Needed: a spacer that holds the two plates of a quadcopter's electronics bay apart. Four are used in each craft, 20,000 a year.

- Distance between the plates: 25 mm.
- An M2 screw enters from each end, by 2.5 to 4.5 mm.
- The finished craft weighs up to 250 g and lands on the lower plate, so the spacers carry the landing.
- Circuit boards and wires sit close by, so it should be slim.
- On one of the four, a soft antenna holder slides on from below and grips the upper 7 mm. All four should be the same part.
- Every gram counts.

A plain round post does the job, turned from drawn rod. Aluminium 7075-T6 is light and holds a small thread well.

The diameter is 3.5 mm, which leaves 0.75 mm of wall round the M2 thread. The length is the 25 mm of the bay.

Each end is tapped 6 mm deep, more than the longest screw's 4.5 mm, over a 1.6 mm drilling of 7.5 mm that gives the tap room to run out. Blind holes avoid tapping M2 through 25 mm, and leave the middle 10 mm solid.

Both ends have a 0.2 mm chamfer, which also leads the antenna holder on. The upper 7 mm is knurled for its grip. The knurl is left to the shop, so the drawn shape is a smooth cylinder, the same at both ends.

The part in CadQuery (millimetres):

```python
"""Long post."""

import cadquery as cq

M2 = 2
LONG_POST_L = 25
POST_D = 3.5
POST_CHAMFER = 0.2
POST_THREAD_L, POST_DRILL_L, TAP_DRILL = 6, 7.5, 1.6

post = (
    cq.Workplane("XY")
    .circle(POST_D / 2)
    .extrude(LONG_POST_L)
    .edges("%CIRCLE")
    .chamfer(POST_CHAMFER)
    .faces(">Z")
    .workplane()
    .cboreHole(TAP_DRILL, M2, POST_THREAD_L, depth=POST_DRILL_L)
    .faces("<Z")
    .workplane()
    .cboreHole(TAP_DRILL, M2, POST_THREAD_L, depth=POST_DRILL_L)
)

result = post
```
